- Carries a drag chain's lower run, and the cables that lead to it, behind a gantry beam. Two trays, end to end, cover 1,840 mm; the chain lies on the right-hand one.
- Datum: the beam's rear face, the tray's underside, and each tray's left end.
- The beam has M4 threads 52 mm up, at 60, 460 and 860 mm from each tray's end.
- The chain is 94 mm wide and 39 mm high, with its centre 61 mm behind the beam. It rolls up off the tray as the carriage moves.
- The chain's fixed end sits on the right-hand tray, on two M4 screws 125 mm from that tray's left end, 20 mm each side of the chain's centre.
- Load: about 50 N of chain and cables.
- Dusty workshop.
- 240 a year; one part must serve both places.

Chain and cables need a floor and two edges to keep them on it. A channel of 2 mm DC01, 920 mm long and 140 mm wide, is laser-cut and folded twice.

The wall against the beam is 67 mm high. That lifts its three screws above the chain, which lies up to about 41 mm, so the lower run never touches a head. Where the chain rolls up past them, about 10 mm remains between its side and the heads. The outer wall is 32 mm high.

The 50 N acts 61 mm from the beam, a moment of 3 N m on three screws, which is little for them and for the folded section.

Both trays are drilled for the chain's fixed end, though only the right-hand one uses the holes. Two spare holes are simpler than a second part to stock.

The model, in FreeCAD:

```python
"""X chain tray. Seen from the front, x runs right from its left end; y runs back from the middle of its width, 70 mm behind the beam's rear face; z runs up from its underside."""

import FreeCAD as App
import Part
from FreeCAD import Vector

BEAM_FRONT = 433
BEAM_W = 120
CHAIN_SCREW = (45, 20)
X_CHAIN_Y = 614
X_CHAIN_FIXED = 190
TRAY_W, TRAY_T, TRAY_H = 140, 2, 32
X_TRAY_L, X_TRAY_START, X_TRAY_H, X_TRAY_SCREWS, X_TRAY_SCREW_Z = 920, -900, 67, (60, 460, 860), 52
CLEAR = {3: 3.4, 4: 4.5, 5: 5.5, 6: 6.6, 8: 9}
PY = Vector(0, 1, 0)
PZ = Vector(0, 0, 1)
BOTH = (-1, 1)


def drill(shape, spots, way, d, depth):
    """Round holes that enter at the spots and run the given way."""
    return shape.cut([Part.makeCylinder(d / 2, depth, Vector(*spot), way) for spot in spots])


def round_bends(shape, y, z, r):
    """Round the two lengthwise edges at height z, y either side of the middle."""
    spots = [Vector(X_TRAY_L / 2, s * y, z) for s in BOTH]
    edges = [e for e in shape.Edges if any(e.CenterOfMass.isEqual(spot, 1e-4) for spot in spots)]
    return shape.makeFillet(r, edges)


X_TRAY_Y = BEAM_FRONT + BEAM_W + TRAY_W / 2

y, chain_end = TRAY_W / 2, X_CHAIN_FIXED - CHAIN_SCREW[0] - X_TRAY_START - X_TRAY_L
inner = y - TRAY_T
section = [
    (-y, X_TRAY_H), (-y, 0), (y, 0), (y, TRAY_H),
    (inner, TRAY_H), (inner, TRAY_T), (-inner, TRAY_T), (-inner, X_TRAY_H),
]
wire = Part.makePolygon([Vector(0, *p) for p in section + section[:1]])
tray = Part.Face(wire).extrude(Vector(X_TRAY_L, 0, 0))

# bends have the inside radius TRAY_T
tray = round_bends(tray, inner, TRAY_T, TRAY_T)
tray = round_bends(tray, y, 0, 2 * TRAY_T)

tray = drill(tray, [(x, -y, X_TRAY_SCREW_Z) for x in X_TRAY_SCREWS], PY, CLEAR[4], TRAY_T)
tray = drill(tray, [(chain_end, X_CHAIN_Y - X_TRAY_Y + s * CHAIN_SCREW[1], 0) for s in BOTH], PZ, CLEAR[4], TRAY_T)

result = tray
Part.show(result)
```
